- Job: hold the battery in the belly of a walking toy robot, through falls from standing.
- Datum: midway between the hip axes; x left, y back, z up (mm).
- Battery: 25 (x) × 60 (y) × 28 (z), 100 g, centre at y −3.3, z 15.9. It wears 1.5 of foam round it and 2 at its ends, and may swell. Two power leads with a plug 10.2 × 5.2 leave at the rear, low down, and just above them two thin thermistor leads with a plug 5.8 × 4.4.
- Drives on both sides: flanks at x ±15.3. Drives above: undersides at z 31.
- Two frame plates, at y ±20.5 to ±22, each with a notch x ±15.1 wide, open below and up to z 32.
- Body covers offer ribs from below at x ±9, z −0.45. The front cover's inside lies at y −36.45 where x is ±13 and z −0.4, and leans forward from there up, by about 1 in 2.
- It goes in from below with the battery inside.
- Flammability: UL 94 V-0.
- 10,000 a year.

Width decides this part. Between the notch's edges there is 30.2 mm, and battery and foam take 28. Side walls of 1.2 mm fit only if the foam is squeezed, by 0.4 mm a side at mid-height. The tray is then 29.9 mm wide at its rim, and the foam can still give when the pack swells.

It is an open box in PC-ABS of a grade rated V-0 at 1.2 mm, injection moulded, with 0.55° of draft toward the floor. The end walls are 1.8 mm, since they stop the pack in a forward or backward fall.

Four small stops stand on the side walls, just outside the frame plates. They reach past the notch's edges and hold the tray fore and aft with 0.1 mm of play each way. The drives above and the ribs below hold it in height.

The lower front edge has a bevel of 1 mm. Left square, it would reach y −36.54 near x ±13, about 0.1 mm into the front cover's wall. The bevel leaves about 0.35 mm of air there, and 1.4 mm of plastic in the corner.

A port 12 mm wide and about 8 mm high, in the middle of the lower rear edge, passes the two plugs, one after the other. Core and cavity shut on each other there, without a slide.

The part in build123d (millimetres):

```python
"""Battery tray. It lies in the torso plates' notches, between its four stops, and on the shells' ledges."""

import math
from build123d import *

HIP_X = 25.5                  # hip roll axes from the middle; the torso's origin lies between them
SHOULDER_Z = 61
TAIL = 30
FLANK = 10
FACE = 20.5
PAD_CORNER = 19
T = 1.5
OUTSIDE = FACE + T
BATTERY = (25, 60, 28)
BATTERY_Y, BATTERY_Z = -3.3, 15.9
LINER, END_PAD, FOAM_SQUEEZE = 1.5, 2, 0.4      # foam round the battery and at its ends, which leaves it room to swell
CRADLE_WALL, CRADLE_END, CRADLE_PORT_Z, CRADLE_TOP = 1.2, 1.8, 7.5, SHOULDER_Z - TAIL - 0.1      # the battery's tray reaches up to the shoulder servos
CRADLE_Z = BATTERY_Z - BATTERY[2] / 2 - LINER + FOAM_SQUEEZE - CRADLE_WALL
CRADLE_BEVEL = 1              # on the lower front edge, which would else foul the front cover


def at(axis, level, u, v):
    """The point (u, v) across an axis: (y, z) for X, (x, z) for Y, (x, y) for Z."""
    return Vector({"X": (level, u, v), "Y": (u, level, v), "Z": (u, v, level)}[axis])


def outline(axis, level, points, grow=0.0):
    """A closed wire through corners (u, v) or (u, v, radius), moved outward by grow."""
    flat = [Vector(p[0], p[1]) for p in points]
    hand = math.copysign(1, sum(a.cross(b).Z for a, b in zip(flat, flat[1:] + flat[:1])))
    corners = []
    for k, p in enumerate(flat):
        a, b = (flat[k - 1] - p).normalized(), (flat[(k + 1) % len(flat)] - p).normalized()
        half, middle = math.radians(a.get_angle(b)) / 2, (a + b).normalized()
        convex = math.copysign(1, b.cross(a).Z * hand)
        p = p - middle * (convex * grow / math.sin(half))
        r = max(points[k][2] + convex * grow, 0.1) if len(points[k]) > 2 and points[k][2] else 0
        spots = [p + a * (r / math.tan(half)), p + middle * (r / math.sin(half) - r), p + b * (r / math.tan(half))] if r else [p]
        corners.append([at(axis, level, s.X, s.Y) for s in spots])
    edges = []
    for c, following in zip(corners, corners[1:] + corners[:1]):
        edges += [Edge.make_three_point_arc(*c)] if len(c) > 1 else []
        edges += [Edge.make_line(c[-1], following[0])] if (c[-1] - following[0]).length > 1e-6 else []
    return Wire(edges)


def prism(axis, start, end, points, draft=0.0, grow=0.0):
    """The outline drawn out along an axis; with draft it narrows from start to end."""
    first = outline(axis, start, points, grow)
    if not draft:
        return Solid.extrude(Face(first), at(axis, end - start, 0, 0))
    return Solid.make_loft([first, outline(axis, end, points, grow - abs(end - start) * math.tan(math.radians(draft)))], ruled=True)


def box(u0, u1, v0, v1, r=0):
    return [(u0, v0, r), (u1, v0, r), (u1, v1, r), (u0, v1, r)]


def cut(*shapes):
    add(list(shapes), mode=Mode.SUBTRACT)


def cradle_form(walls=0):
    """The outside of the battery's tray; with walls = 1, its inside."""
    grow = (CRADLE_TOP - BATTERY_Z) * math.tan(math.radians(CASE_DRAFT)) - FOAM_SQUEEZE
    w, length = BATTERY[0] / 2 + LINER + grow + CRADLE_WALL * (1 - walls), BATTERY[1] / 2 + END_PAD + grow + CRADLE_END * (1 - walls)
    return prism("Z", CRADLE_TOP, CRADLE_Z + CRADLE_WALL * walls, box(-w, w, BATTERY_Y - length, BATTERY_Y + length, 2 - walls), CASE_DRAFT)


def battery_port():
    """The leads and their plugs pass here."""
    return prism("Z", CRADLE_Z - 1, CRADLE_PORT_Z, box(-6, 6, BATTERY_Y + BATTERY[1] / 2 - 3, 45, 1), 3)


def front_bevel():
    """What the bevel takes off the lower front edge."""
    front = BATTERY_Y - BATTERY[1] / 2 - END_PAD - CRADLE_END + FOAM_SQUEEZE + (BATTERY_Z - CRADLE_Z) * math.tan(math.radians(CASE_DRAFT))
    past = CRADLE_BEVEL + 1
    return prism("X", -20, 20, [(front - 1, CRADLE_Z - 1), (front + past, CRADLE_Z - 1), (front - 1, CRADLE_Z + past)])


BAY_X = HIP_X - FLANK - 0.4
CASE_DRAFT = 0.55

with BuildPart() as tray:
    add(cradle_form())
    add([prism("Z", CRADLE_TOP, PAD_CORNER, box(-BAY_X - 1.3, BAY_X + 1.3, s * (OUTSIDE + 0.1), s * (OUTSIDE + 1.5)), CASE_DRAFT) for s in (-1, 1)])
    cut(cradle_form(1))
    cut(battery_port())
    cut(front_bevel())

result = tray.part
```
